- Some sites connect a furnace's exhaust by a large flange, others by round duct. This part joins the duct to the flange, and must come off again.
- Datum: the flange's upper face, on its axis.
- Flange: aluminium, bore 108 mm. Four M5 threads on a 128 mm circle, at 45° to the main axes, right through the flange, which is 14 mm thick there.
- Duct: stainless tube, 100 mm outside and 97 mm inside, standing upright. It holds a damper, whose knob starts 54 mm above the datum.
- The flange's own bolts need everything beyond 200 mm diameter kept free.
- Load: duct and damper, about 1 kg, and up to 50 N from the site's ducting.
- Warm air, 400 m³/h, drawn by suction.
- 20 a year.

All the faces that matter are round and share one axis, so I turn the part from 6061 and then drill it.

Underneath, a spigot of 107.7 mm, 3 mm high, centres it in the flange with 0.15 mm play all round. On top, a socket of 100.2 mm takes the duct to a depth of 14 mm. Stainless can't be welded to aluminium, so the duct is bonded in with heat-resistant silicone, which also seals it. Below the socket a floor, 7 mm thick with the spigot, supports the duct's end, and its 97 mm bore carries on the duct's without a step.

The body is 170 mm across, inside the bolts' room, and 18 mm high, well below the knob. Four counterbores, 6 mm deep, sink the screw heads. M5 × 25 screws then reach 13 mm into the flange. Small chamfers lead spigot and duct in.

The part in build123d (millimetres):

```python
"""Duct adaptor."""

from functools import cache
from math import cos, radians, sin
from build123d import *

FURNACE_L = 1372
CABINET_H = 1041
FOOT_H, STAND_H = 51, 254
STAND_TOP = FOOT_H + STAND_H
ROOF = STAND_TOP + CABINET_H
MID_X = FURNACE_L / 2
SKIN = 1.5
CLEAR = {3: 3.4, 4: 4.5, 5: 5.5, 6: 6.6, 8: 9, 10: 11}
COUNTERBORE = {4: 8, 5: 10, 6: 11}
LEAD_IN = 0.5  # chamfer on turned ends and bores
STACK_H = 97
FLANGE_T = 29
FLANGE_SOCKET = 15
FLANGE_TOP = ROOF + STACK_H - FLANGE_SOCKET + FLANGE_T
ADAPTOR_D, ADAPTOR_H, ADAPTOR_FLOOR = 170, 18, 4
FLANGE_BORE, ADAPTOR_PILOT = 108, 3
DUCT_D = 100


def on(places, points, z=0):
    """The points (x, y) on each of the places, at the height z over it."""
    return [at * Pos(x, y, z) for at in places for x, y in points]


def circle(d, count, start=0):
    return [(d / 2 * cos(radians(start + 360 * k / count)), d / 2 * sin(radians(start + 360 * k / count))) for k in range(count)]


ADAPTOR_AT = [Pos(MID_X, 0, FLANGE_TOP)]
ADAPTOR_SEATS = on(ADAPTOR_AT, circle(128, 4, 45), ADAPTOR_H - 6)


def outline_of(points, plane):
    """A sketch through points (u, v), or (u, v, radius) where the corner is round."""
    with BuildSketch(plane) as outline:
        Polygon(*[point[:2] for point in points], align=None)
        for u, v, radius in (point for point in points if len(point) == 3):
            fillet(outline.vertices().sort_by_distance((u, v, 0))[0], radius)
    return outline.sketch


def turned(points, mode=Mode.ADD):
    """The profile (radius, z) revolved about z."""
    revolve(outline_of(points, Plane.XZ), Axis.Z, mode=mode)


def rims(piece, *rings):
    """The round edges (diameter, z) about the piece's axis."""
    return [edge for edge in piece.edges().filter_by(GeomType.CIRCLE) for d, z in rings if abs(2 * edge.radius - d) < 1e-3 and (edge.arc_center - Vector(0, 0, z)).length < 1e-3]


@cache
def make_duct_adaptor():
    r, socket, inside, pilot = ADAPTOR_D / 2, DUCT_D / 2 + 0.1, DUCT_D / 2 - SKIN, FLANGE_BORE / 2 - 0.15
    with BuildPart() as adaptor:
        turned([(inside, -ADAPTOR_PILOT), (pilot, -ADAPTOR_PILOT), (pilot, 0), (r, 0), (r, ADAPTOR_H, 1), (socket, ADAPTOR_H), (socket, ADAPTOR_FLOOR), (inside, ADAPTOR_FLOOR)])
        chamfer(rims(adaptor, (2 * pilot, -ADAPTOR_PILOT), (2 * socket, ADAPTOR_H)), LEAD_IN)
        with Locations(*[ADAPTOR_AT[0].inverse() * seat * Pos(0, 0, 6) for seat in ADAPTOR_SEATS]):
            CounterBoreHole(CLEAR[5] / 2, COUNTERBORE[5] / 2, 6)
    return adaptor.part


result = make_duct_adaptor()
```
